This end cap closes an aluminium pressure tube at 2,000 m, 20 MPa, and brings all its leads in.
- Tube: 170 mm outside, 145 mm seal bore, 30 mm deep, with a mouth flared to 147. Three M5 threads lie on a 79 mm radius, at 20, 160 and 270 degrees.
- Seals: two O-rings 138 x 4, each with a backup ring 1.4 mm thick.
- Nine connectors with 7/16-20 UNF studs, 12.7 mm long, and 19 mm hexagons. Each seals on a flat face 17 mm across; the plugs are 22 mm across and are turned by hand.
- A zinc disc, 50 mm in diameter, goes on the outside with one M6 screw.
- Inside, a bar that carries the electronics is bolted on by three M5, 14 mm below the centre and −30, 15 and 30 mm across.
- The crew must be able to draw the cap out against its seals.
- 12 a year.

I turn it from 6061-T6, like the tube, so the two make no galvanic couple, and mill the ports. It has a 170 mm flange, 14 mm thick, and a spigot of 144.8 mm, 28 mm long. As a 42 mm plate carried at the tube's mouth it sees 1.24 × 20 × (73.5 / 42)² = 76 MPa. On the ports' circle a third of the section is gone, so the average between them is 112 at most.

The grooves have a floor of 138.5 mm, so the 4 mm cord is squeezed into 3.25, or 19 per cent. They are 6.6 mm wide to hold the backup rings too.

The nine ports stand on a 50 mm radius, 34 mm apart. That leaves 12 mm between plugs and keeps them clear of the zinc in the middle. Each has a 26 mm spot face for its seal. Three M5 threads in the flange, between the screw holes, take jacking screws that push the cap off. Hard anodising covers the seal faces; the threads and the seats of the zinc and the cap's screws stay bare.

CAD program (CadQuery, mm):

```python
"""Connector cap."""

import math
import cadquery as cq

LEAD_IN = 0.5
BOTTLE_D = 170
SEAL_BORE = 145
CAP_T = 14
SPIGOT_L = 28
SPIGOT_PLAY = 0.2
CORD = 4
GROOVE_D = 138.5
GROOVE_W = 6.6
GROOVE_ZS = (5.5, 16.5)
CAP_SCREW_R = 79
CAP_SCREW_ANGLES = (20, 160, 270)
JACK_ANGLES = (90, 210, 330)
PORT_R = 50
PORT_THREAD = 11.11
PORT_DRILL = 9.9
PORT_DEPTH = 15
SPOT_D = 26
SPOT_DEPTH = 0.5
PORTS = {"tow": (90, "tow"), "port transmit": (130, "transmit"), "spare 1": (170, "12 V"), "port receive": (210, "receive"), "probe": (250, "12 V"),
         "motion": (290, "24 V"), "starboard receive": (330, "receive"), "spare 2": (10, "24 V"), "starboard transmit": (50, "transmit")}  # angle, key
ANODE_THREAD = 12
TRAY_THREAD = 12
TRAY_Z = -7
TRAY_T = 2
FOOTING_T = 12
FOOTING_BOLT_YS = (-30, 15, 30)
FOOTING_Z = TRAY_Z - (TRAY_T + FOOTING_T) / 2
PITCH = {3: 0.5, 5: 0.8, 6: 1, 8: 1.25, 10: 1.5, 12: 1.75}
CLEAR = {3: 3.4, 5: 5.5, 6: 6.6, 8: 9, 10: 11, 12: 13.5}


def polar(radius, angle):
    return radius * math.cos(math.radians(angle)), radius * math.sin(math.radians(angle))


def tapped(places, size, depth, pitch=None):
    """A blind thread at the present places, drilled three pitches deeper."""
    pitch = pitch or PITCH[size]
    return places.cboreHole(size - pitch, size, depth, depth + 3 * pitch)


PORT_ANGLES = [angle for angle, _ in PORTS.values()]
port_places = [polar(PORT_R, angle) for angle in PORT_ANGLES]
# seen from below, y is reversed
footing_mouths = [(y, -FOOTING_Z) for y in FOOTING_BOLT_YS]
size = 5
depth = TRAY_THREAD

spigot = cq.Workplane("XY").circle((SEAL_BORE - SPIGOT_PLAY) / 2).extrude(-SPIGOT_L)
cap = (
    cq.Workplane("XY")
    .circle(BOTTLE_D / 2)
    .extrude(CAP_T)
    .union(spigot)
    .edges("<Z or >Z")
    .chamfer(2 * LEAD_IN)
)

grooves = (
    cq.Workplane("XZ")
    .pushPoints([(GROOVE_D / 2, -z - GROOVE_W) for z in GROOVE_ZS])
    .rect(CORD, GROOVE_W, centered=False)
    .revolve(360, (0, 0, 0), (0, 1, 0))
)
cap = cap.cut(grooves)

cap = cap.faces(">Z").workplane(origin=(0, 0, CAP_T))
for angles, bore in ((CAP_SCREW_ANGLES, CLEAR[5]), (JACK_ANGLES, 5)):
    cap = cap.pushPoints([polar(CAP_SCREW_R, angle) for angle in angles]).hole(bore)
cap = (
    cap.pushPoints(port_places)
    .cboreHole(PORT_DRILL, PORT_THREAD, PORT_DEPTH)
    .pushPoints(port_places)
    .hole(SPOT_D, SPOT_DEPTH)
)
cap = tapped(cap.pushPoints([(0, 0)]), 6, ANODE_THREAD)

underside = cap.faces("<Z").workplane(origin=(0, 0, -SPIGOT_L))
cap = tapped(underside.pushPoints(footing_mouths), size, depth)

result = cap
```
